- Links a setting knob to a swinging shield that sets how much a ratchet feeds. The rod slides upright.
- Datum: height of the shield's pivot, on the rod's axis.
- Guide: a 20 mm bore from +105 to +155.
- Knob's pinion: module 1, 24 teeth, 18 mm wide, its axis 19 mm in front of the rod's and at +185.
- Shield's pin: 8 mm, level, coming from behind to 5 mm from the rod's axis. It swings from +33.9 down to -33.9 and wanders up to 4 mm sideways on the way.
- Room inside the box: from -72 to +271.
- Allow 1 N m at the pinion, which is 83 N along the rod. Oil mist, occasional use.
- The setting should have little play.
- 60 a year.

The guide is round, so the rod is turned from C45 and ground 0.04 mm under 20. It needs no key: the wide pinion, lying in the flat rack, keeps it from turning.

With the pin at the top of its swing, the rod reaches from +24.9 to +257.3. After 67.8 mm of travel its foot is at -42.9, so both ends stay inside the box.

A slot right across the back takes the pin. It is 8.1 mm high, for 0.1 mm of play, and 6 mm deep, 1 mm past the pin's tip. Being open at both sides, it lets the pin wander while the rod goes straight.

The rack is cut into a flat 2 mm deep, which puts its pitch line 7 mm from the axis, where the pinion's 12 mm radius meets it. Its 28 gaps span 85 mm, more than the travel. With the rod low, the toothed part runs in the guide, still borne by the round back and sides.

The model, in CadQuery:

```python
"""Rate rod."""

from math import cos, pi, radians, sin, tan
import cadquery as cq

RUN = 0.04
LEAD_IN = 0.5
HANDWHEEL_Z = 1089
RATE_KNOB = (-228, 1274)
SHIELD_ARM = 85
SHIELD_SWING = 47
RATE_TEETH, RATE_ROD = 24, (82, 209)  # module 1


def polar(r, angle, about=(0, 0)):
    return about[0] + r * cos(radians(angle)), about[1] + r * sin(radians(angle))


SHIELD_PIN = polar(SHIELD_ARM, SHIELD_SWING / 2)
RATE_LINE = RATE_KNOB[0] + RATE_ROD[1] + RATE_TEETH / 2
RATE_GAPS = [RATE_KNOB[1] - HANDWHEEL_Z + k * pi for k in range(-4, 24)]

slot, top = SHIELD_PIN[1], RATE_GAPS[-1]
wide, narrow = (pi / 4 + 0.04 + h * tan(radians(20)) for h in (1, -1.25))

rod = (
    cq.Workplane("XY", origin=(0, 0, slot - 9))
    .circle((20 - RUN) / 2)
    .extrude(top - (slot - 9))
    .faces("|Z")
    .edges()
    .chamfer(LEAD_IN)
)

flat = cq.Workplane("XY", origin=(0, -10, RATE_GAPS[0] - 3)).box(
    20, RATE_LINE - 1 + 10, top - (RATE_GAPS[0] - 3), centered=(True, False, False)
)

gaps = (
    cq.Sketch()
    .push([(RATE_LINE, z) for z in RATE_GAPS])
    .polygon([(-1, -wide), (1.25, -narrow), (1.25, narrow), (-1, wide), (-1, -wide)])
)
teeth = cq.Workplane("YZ").placeSketch(gaps).extrude(10, both=True)

# takes the shield's pin
pin_slot = cq.Workplane("XY", origin=(0, 4, slot)).box(20, 6, 2 * 4.05, centered=(True, False, True))

result = rod.cut(flat).cut(teeth).cut(pin_slot)
```
